We need 300 toothed pulleys a year for the grip motor of a prosthetic hand. The motor has a 2 mm shaft with a flat at its end, 3 mm long and 0.8 mm from the axis, and runs at up to 9,000 rpm with 15 mNm at stall. An HTD 3M belt, 3 mm wide, runs 0.9 to 3.9 mm above the frame to an equal ten-tooth pulley that already guides the belt's inner edge. The shaft ends 7.2 mm above the frame, and nothing may stand higher, as a soft skin lies over it. A bridge over the other pulley reaches the same height and keeps the skin off; from 4.4 mm above the frame upward, its end comes within 5.3 mm of the motor shaft's axis. The motor's two fixing screws sit under the pulley, so a mechanic must be able to take it off while the belt stays on.

Removal decides the shape. The only flange, 10 mm across to clear the bridge by 0.3 mm, is on the outer side, so the pulley draws straight out of the belt; the other pulley looks after the inner edge. A set screw on the shaft's flat holds it, in a 6 mm hub beyond the flange. That hub gives the M1.6 thread 2 mm of wall, and ends level with the shaft.

The toothed part is 8.8 mm across with ten round grooves, and 3.6 mm wide for the 3 mm belt. At stall the belt pulls only 15 / 4.8 = 3 N, so 6061 aluminium is enough. Teeth and the 2.01 mm bore are milled in one set-up, which keeps them concentric; the cross hole is tapped in a jig.

The model, in CadQuery:

```python
"""Motor pulley, drawn at its height in the hand: Y runs along the shaft toward the motor, and the frame's face lies at y = -21.2. Its flange guides the belt's outer edge; its hub ends level with the bridge, which keeps the skin off it. With the set screw eased it draws out of the belt, and uncovers the motor's screws."""

import cadquery as cq

SLIDE = 0.01
PULLEY_TEETH = 10
PULLEY_D = 8.8
BRIDGE_Y = (-28.4, -25.6)
BELT_Y = (-25.3, -21.7)
MOTOR_PULLEY = [(2 + SLIDE, BRIDGE_Y[0]), (6, BRIDGE_Y[0]), (6, -25.9), (10, -25.9), (10, BELT_Y[0]), (PULLEY_D, BELT_Y[0]), (PULLEY_D, BELT_Y[1]), (2 + SLIDE, BELT_Y[1])]
SET_SCREW_Y = -27
SET_SCREW = (1.6, 2)


def belt_grooves(start, end):
    """The grooves for an HTD 3M belt."""
    return (
        cq.Workplane("XZ", origin=(0, end, 0))
        .polarArray(PULLEY_D / 2 + 0.2, 0, 360, PULLEY_TEETH)
        .slot2D(1 + 1.8, 1.8)
        .extrude(end - start)
    )


pulley = (
    cq.Workplane("XY")
    .polyline([(d / 2, y) for d, y in MOTOR_PULLEY])
    .close()
    .revolve(360, (0, 0, 0), (0, 1, 0))
    .faces(">Y")
    .edges(cq.selectors.RadiusNthSelector(0))
    .chamfer(0.15)
)
pulley = pulley.cut(belt_grooves(*BELT_Y))

set_screw_hole = cq.Workplane("YZ", origin=(0, SET_SCREW_Y, 0)).circle(SET_SCREW[0] / 2).extrude(PULLEY_D)

result = pulley.cut(set_screw_hole)
```
